This ring is the upper body of a cyclone canister that slides out to the front: it joins the clear cup below to the inner shroud, lets dirty air in and carries the hand catch. Taking the cyclone's axis and the ring's lower edge as zero (mm), the cup's spigot is 69.2 in radius and 5 high, with a slot at the back that is 2.6 wide at its mouth and 4.2 deep, the shroud is 58 in radius with a flange whose underside is at 67 and three screws on radius 63.5, at 45°, 165° and 285° from the front, and a fixed head starts at 72.8. At the back, through a 29 × 37 opening in a cradle of radius 72.3, a 23 × 30 air port faces the ring 67.4 behind the axis, 46.5 to the right and 25.5 up, with a 3 thick foam seal on it; in front, the catch's 25 wide bar lies between 60.3 and 63.5 and moves down 3.3. A magnet 8 in diameter and 5 long lies crosswise in the ring, its middle 63.6 behind the axis and 51.5 up, and shows a reed switch behind the cradle that the canister is in. Suction is about 3 kPa, and 100,000 are made yearly.

Several parts must line up here, so I make the ring one ABS moulding with walls of about 2 mm. It is 71.2 mm in radius, which leaves 1.1 mm to the cradle, and 71.8 mm high, which leaves 1 mm under the head.

An inner shelf divides it. Below the shelf is the cyclone; above it stand three screw bosses for the shroud's flange and the guides and spring peg of the catch, and two ribs that the magnet is glued between. The shelf's hole clears the shroud by 0.4 mm, and a rim beneath seats a foam seal that closes this gap.

The inlet's collar ends 65.3 mm behind the axis, so the 3 mm seal is squeezed to 2.1 mm. A 2 mm thick vane beside it turns the jet along the wall, so that all the air goes round one way. A key at the lower edge sets the cup's angle for gluing. The inlet and the catch's slot need one straight slide each; everything else draws along the axis.

CAD program (FreeCAD, mm):

```python
"""Band: the ring, about the cyclone's axis, with its lower edge at z = 242.5 and its front toward -y."""

import math
import FreeCAD as App
import Part
from FreeCAD import Vector

WALL = 2
DRAFT = 0.6  # upright walls lean by this much
CORNER_R, ROOT_R = 0.9, 0.5  # inside corners between walls, and at the roots of ribs and bosses
BOSS_D = 6.6
PILOT_D = 2.3
LEAD_IN = 0.3  # chamfer at the mouth of pilots, pin holes and seats
CUP_R = 70.4
BAND_R, BAND_Z0, BAND_Z1, SHELF_Z = 71.2, 242.5, 314.3, 290
CATCH_W = 26
CATCH_TRAVEL = 3.3
BAR_W, BAR_Z0, BAR_Z1 = 25, 302.8, 306
SHROUD_R = 58.2
SHROUD_Z1 = 311.5
SHROUD_SCREWS = [(63.5 * math.sin(math.radians(a)), -63.5 * math.cos(math.radians(a))) for a in (45, 165, 285)]
SEAL_R, SEAL_T = 61.5, 4  # round the shroud, under the band's shelf
SENSED_Y, SENSED_L = 63.6, 5  # the canister's magnet
INLET_X, INLET_Z, INLET_W, INLET_H, INLET_Y = 46.5, 268, 23, 30, 65.3
VANE_L = 11.5  # the inlet's vane ends square, at its full thickness
CUP_KEY_W = 1.6  # clocks the cup in the band
ORIGIN, X_AXIS, Z_AXIS = Vector(0, 0, 0), Vector(1, 0, 0), Vector(0, 0, 1)


def tan(angle):
    return math.tan(math.radians(angle))


def outline(*corners):
    """A closed wire through corners (u, v) or (u, v, radius)."""
    points = [Vector(c[0], c[1], 0) for c in corners]
    arcs, ends = [], []
    for i, corner in enumerate(corners):
        p = points[i]
        radius = corner[2] if len(corner) > 2 else 0
        if radius:
            back = (points[i - 1] - p).normalize()
            ahead = (points[(i + 1) % len(points)] - p).normalize()
            half = back.getAngle(ahead) / 2
            middle = (back + ahead).normalize()
            reach = radius / math.tan(half)
            start, end = p + back * reach, p + ahead * reach
            arcs.append(Part.Arc(start, p + middle * (radius / math.sin(half) - radius), end).toShape())
            ends.append((start, end))
        else:
            arcs.append(None)
            ends.append((p, p))
    edges = []
    for i, arc in enumerate(arcs):
        if arc:
            edges.append(arc)
        edges.append(Part.LineSegment(ends[i][1], ends[(i + 1) % len(ends)][0]).toShape())
    return Part.Wire(edges)


def rect(u0, u1, v0, v1, radius=0):
    return outline((u0, v0, radius), (u1, v0, radius), (u1, v1, radius), (u0, v1, radius))


def block(u0, u1, v0, v1, start, end, radius=0):
    """A drafted block along z, at its full size at the start."""
    lean = abs(end - start) * tan(DRAFT)
    first = rect(u0, u1, v0, v1, radius).translated(Vector(0, 0, start))
    last = rect(u0 + lean, u1 - lean, v0 + lean, v1 - lean, radius - lean if radius else 0).translated(Vector(0, 0, end))
    return Part.makeLoft([first, last], True, True)


def along_y(shape):
    """Turns a shape drawn in (x, z, -y) into place."""
    return shape.rotated(ORIGIN, X_AXIS, 90)


def turned(*corners):
    """The section (radius, z), revolved about z."""
    return Part.Face(outline(*corners)).rotated(ORIGIN, X_AXIS, 90).revolve(ORIGIN, Z_AXIS, 360)


def cone(d, start, end, at, draft=DRAFT):
    """A drafted pin along z, of diameter d at the start."""
    length = abs(end - start)
    direction = Vector(0, 0, math.copysign(1, end - start))
    return Part.makeCone(d / 2, d / 2 - length * tan(draft), length, Vector(at[0], at[1], start), direction)


def band_r(z):
    return BAND_R - (z - BAND_Z0) * tan(DRAFT)


inner, under = CUP_R - 1.1, SHELF_Z - WALL
band = turned(
    (BAND_R, BAND_Z0),
    (band_r(BAND_Z1), BAND_Z1),
    (68.85, BAND_Z1),
    (68.55, SHELF_Z, CORNER_R),
    (SHROUD_R + 0.2, SHELF_Z),
    (SHROUD_R + 0.2, under),
    (inner - 0.5, under, CORNER_R),
    (inner, BAND_Z0),
)
slot = Part.Face(rect(-BAR_W / 2 - 0.3, BAR_W / 2 + 0.3, BAR_Z0 - CATCH_TRAVEL, BAR_Z1, 1.2))
band = band.cut(along_y(slot.translated(Vector(0, 0, 66)).extrude(Vector(0, 0, 9))))

# Inside and behind
seat = turned((SEAL_R, under), (SEAL_R + 0.05, under - SEAL_T), (SEAL_R + 1.25, under - SEAL_T), (SEAL_R + 1.3, under))  # seat of the shroud's seal
tip = SHROUD_Z1 - WALL
bosses = [cone(BOSS_D, SHELF_Z, tip, at) for at in SHROUD_SCREWS]
band = band.fuse([seat] + bosses)
# Cored holes for thread-forming screws
pilots = [cone(PILOT_D, tip, SHELF_Z, at) for at in SHROUD_SCREWS]
lead_ins = [cone(PILOT_D + 2 * LEAD_IN, tip, tip - LEAD_IN - 0.1, at, 45) for at in SHROUD_SCREWS]
band = band.cut(pilots).cut(lead_ins)

roots = [(SEAL_R, under), (SEAL_R + 1.3, under), (BOSS_D / 2, SHELF_Z)]
band = band.makeFillet(ROOT_R, [
    e for e in band.Edges
    if isinstance(e.Curve, Part.Circle)
    and any(abs(e.Curve.Radius - r) < 0.01 and abs(e.Curve.Center.z - z) < 0.01 for r, z in roots)
])

w, h = INLET_W / 2 + 2.2, INLET_H / 2 + 2.2
inlet = along_y(block(INLET_X - w, INLET_X + w, INLET_Z - h, INLET_Z + h, -30, -INLET_Y, 3.6))
band = band.fuse(inlet.cut(Part.makeCylinder(inner + 0.4, 400)))
w, h = INLET_W / 2, INLET_H / 2
band = band.cut(along_y(block(INLET_X - w, INLET_X + w, INLET_Z - h, INLET_Z + h, -INLET_Y, -30, 2)))

heel = INLET_X - INLET_W / 2 - 0.2
vane = block(-3, VANE_L, -2, 0, under, INLET_Z - INLET_H / 2 - 3)
vane = vane.rotated(ORIGIN, Z_AXIS, -62).translated(Vector(heel, 60, 0))
band = band.fuse(vane.common(Part.makeCylinder(inner, 400)))  # turns the jet along the wall, so that it all goes round one way
band = band.fuse(block(-CUP_KEY_W / 2 - 0.4, CUP_KEY_W / 2 + 0.4, inner - 2, inner + 0.6, under, BAND_Z0 + 1))

for side in (1, -1):
    x = side * (CATCH_W / 2 + 1.1)
    band = band.fuse(block(x - 0.8, x + 0.8, -68, -63, SHELF_Z, BAR_Z1 + 2))  # guides of the catch
band = band.fuse(Part.makeCylinder(1.7, 3, Vector(0, -62, SHELF_Z)))  # peg for its spring
for side in (1, -1):
    x = side * (SENSED_L / 2 + 0.75)
    band = band.fuse(Part.makeBox(1.4, 7, 7, Vector(x - 0.7, SENSED_Y - 3.5, SHELF_Z)))  # seat of a magnet that lies parallel to the reed switch

result = band.removeSplitter()
Part.show(result)
```
